Customers plug their gripper's wiring and air into the side of the robot's elbow lever. Your part is the panel that carries these fittings. With x across and y up, the lever's window runs from x = −32 to 32 and y = −56 to 54, and four M5 threads, 18 deep, lie at (±39, ±61).

It carries one round connector with a 37 mm body behind a 51 mm square flange, held by two M4 screws at opposite corners, 20 mm off centre both ways. Beside it go two M20 bulkhead air unions with 24 mm hexagons and nuts. All of them reach 24 mm or less into the lever.

Fittings are tightened with spanners, and hoses get tugged. Oil mist, 200 a year.

Three fittings have to share a 64 × 110 mm window, with their nuts inside it. I put the connector low, at (0, −30), and the unions side by side above it, at (−17, 25) and (17, 25). There a spanner reaches each from its own side, and their nuts still clear the window's edge by 1 mm. One above the other and 29 mm apart, the unions would have only 5 mm between their 24 mm hexagons, and the jaw of an ordinary 24 mm spanner is over 10 mm wide. Such a spanner couldn't get onto the lower union once the other fittings are in.

A flat plate is enough, laser-cut from DC01 and painted. It is 3.04 mm thick, to stay flat when a union is tightened or a hose is pulled. At 94 × 138 mm it laps the window by 13 mm or more all round, and four 5.5 mm holes meet the lever's threads.

The holes are 38 mm for the connector's body and 20.5 mm for the unions, which have their own nuts. The connector's M4 screws go into pressed-in nuts, so that nobody has to hold a loose nut inside the lever.

The part in build123d (millimetres):

```python
"""User plate."""

from collections import namedtuple
from functools import cache
from build123d import *

SHEET, PANEL_SHEET = 2.28, 3.04
CLEARANCE = {3: 3.4, 4: 4.5, 5: 5.5, 6: 6.6, 8: 9, 10: 11, 12: 13.5, 16: 17.5, 20: 22}
CLINCH = {4: (5.4, 7.9), 5: (6.4, 8.7)}  # self-clinching nuts: shank, body
X = Vector(1, 0, 0)
SIDE = Plane.XZ  # side outlines are (x, z); the normal points to -y
Panel = namedtuple("Panel", "outline holes windows flanges", defaults=((), (), ()))


def corners(x, y):
    return [(x, y), (-x, y), (-x, -y), (x, -y)]


def box_outline(x0, x1, y0, y1, *radius):
    return [(x0, y0, *radius), (x1, y0, *radius), (x1, y1, *radius), (x0, y1, *radius)]


def outline(points):
    """A closed sketch through points; a third number rounds that corner."""
    anticlockwise = sum(a[0] * b[1] - a[1] * b[0] for a, b in zip(points, [*points[1:], points[0]])) > 0
    with BuildSketch() as sketch:
        Polygon(*[point[:2] for point in points[::1 if anticlockwise else -1]], align=None)
        for x, y, *radius in points:
            if radius:
                fillet(sketch.vertices().sort_by_distance((x, y, 0))[0], radius[0])
    return sketch.sketch


def disc(radius, x=0, y=0):
    with BuildSketch() as sketch:
        with Locations((x, y)):
            Circle(radius)
    return sketch.sketch


def prism(sketch, plane, low, high, mode=Mode.ADD):
    """Extrudes a sketch between two heights over a plane."""
    extrude(plane.offset(low) * sketch, high - low, dir=plane.z_dir, mode=mode)


def bend_hinge(flange, thickness):
    """Height of a bend's axis over the panel's underside; the inside radius is one thickness."""
    return 2 * thickness if flange.angle > 0 else -thickness


def panels(panel, thickness, place=Location()):
    """Each panel of a sheet piece with its place, as folded."""
    yield panel, place
    for flange in panel.flanges:
        hinge = bend_hinge(flange, thickness)
        edge = place * Pos(*flange.at) * Rot(0, 0, flange.heading - 90)
        yield from panels(flange.panel, thickness, edge * Pos(0, 0, hinge) * Rot(flange.angle, 0, 0) * Pos(0, 0, -hinge))


def nut_holes(points, d, use):
    return [(*p, CLINCH[d][0], f"{use} nut") for p in points]


def folded(panel, thickness=SHEET):
    """A sheet piece: its panels, and the bends between them."""
    with BuildPart() as sheet:
        for flat, place in panels(panel, thickness):
            with BuildSketch() as blank:
                add(outline(flat.outline))
                for window in flat.windows:
                    add(outline(window), mode=Mode.SUBTRACT)
                for x, y, d, _ in flat.holes:
                    add(disc(d / 2, x, y), mode=Mode.SUBTRACT)
            prism(blank.sketch, Plane(place), 0, thickness)
            for flange in flat.flanges:
                edge = place * Pos(*flange.at) * Rot(0, 0, flange.heading - 90)
                section = edge * (SIDE * outline(box_outline(-flange.width / 2, flange.width / 2, 0, thickness)))
                axis = Axis((0, 0, bend_hinge(flange, thickness)), X if flange.angle > 0 else -X).located(edge)
                revolve(section, axis, abs(flange.angle))
    return sheet.part


USER_CONNECTOR_SCREWS = [(-20, 20), (20, -20)]
UNION_THREAD = 20


def shifted(points, by):
    return [(x + by[0], y + by[1]) for x, y in points]


def user_cutouts(connector, unions):
    return [(*connector, 38, "user"), *nut_holes(shifted(USER_CONNECTOR_SCREWS, connector), 4, "user"), *((*p, UNION_THREAD + 0.5, "union") for p in unions)]


# The unions lie side by side, so that a spanner reaches each from its own side
USER_PLATE_SCREWS, ELBOW_CONNECTOR_AT, ELBOW_UNIONS = corners(39, 61), (0, -30), [(-17, 25), (17, 25)]
USER_PLATE = Panel(box_outline(-47, 47, -69, 69, 4), [*((*p, CLEARANCE[5], "lever") for p in USER_PLATE_SCREWS), *user_cutouts(ELBOW_CONNECTOR_AT, ELBOW_UNIONS)])


@cache
def make_user_plate():
    return folded(USER_PLATE, PANEL_SHEET)


result = make_user_plate()
```
